Two 4.2 mm power leads and one 2 mm signal lead run through an aluminium hinge fitting in a drone's folding arm, and they need a lining that keeps them off its edges while the joint folds by 130°, again and again. From the hinge's split face the fitting's bore is 16 mm wide for 14 mm, then 24 mm wide to the fitting's end at 32 mm, where a flat ring from 24 to 29 mm across remains; a carbon tube of 27 mm bore starts at 34 mm, inside a socket of 30.05 mm bore. Nothing may stand proud of the split face, the lining must not creep either way, and 360 are needed a year.

The leads lie in a bundle about 10.5 mm across, so a 12 mm bore passes them with room to move. Outside, 15.7 mm slips into the 16 mm bore and leaves a wall of 1.85 mm.

It is printed in ASA, standing on its flange, with five perimeters so that the thin wall is solid. The load is only rubbing, and a print needs no tool.

The flange does the holding. At 29.4 mm across it bears on the fitting's end ring and is wider than the tube's 27 mm bore, so the tube's end shuts it in. Its 1.5 mm thickness leaves 0.5 mm in the 2 mm gap, and adhesive holds it against the fitting.

The other end stops 0.3 mm short of the split, so it can't hold the hinge faces apart. Its inner edge is rounded to 1.5 mm where the leads bend, and the flange end has a 45° flare.

CAD program (FreeCAD, mm):

```python
"""Tongue bush. Its flange bears on the fitting's end at z = 0; z runs from there toward the hinge's split, which lies at z = 32."""

import math
import FreeCAD as App
import Part
from FreeCAD import Vector

CABLE_BORE = 16
BUSH_BORE, BUSH_MOUTH_R, BUSH_PLAY, BUSH_SHORT = 12, 1.5, 0.3, 0.3  # bonded liners keep the leads off the hinge's edges
BUSH_FLANGE = (29.4, 1.5)  # shut in between the fitting and the tube's end, it holds each liner both ways
SPIGOT_END = 32

depth = SPIGOT_END

outside, bore, (flange, t), tip = (CABLE_BORE - BUSH_PLAY) / 2, BUSH_BORE / 2, BUSH_FLANGE, depth - BUSH_SHORT

# The half section (radius, z) of a turned piece.
points = [
    (bore, tip - BUSH_MOUTH_R),
    (bore, 0),
    (bore + t, -t),
    (flange / 2, -t),
    (flange / 2, 0),
    (outside, 0),
    (outside, tip),
    (bore + BUSH_MOUTH_R, tip),
]
points = [Vector(r, 0, z) for r, z in points]
inset = BUSH_MOUTH_R * (1 - math.sqrt(0.5))
mouth = Part.Arc(points[-1], Vector(bore + inset, 0, tip - inset), points[0]).toShape()
half_section = Part.Face(Part.Wire(Part.makePolygon(points).Edges + [mouth]))

bush = half_section.revolve(Vector(0, 0, 0), Vector(0, 0, 1), 360)

result = bush
Part.show(result)
```
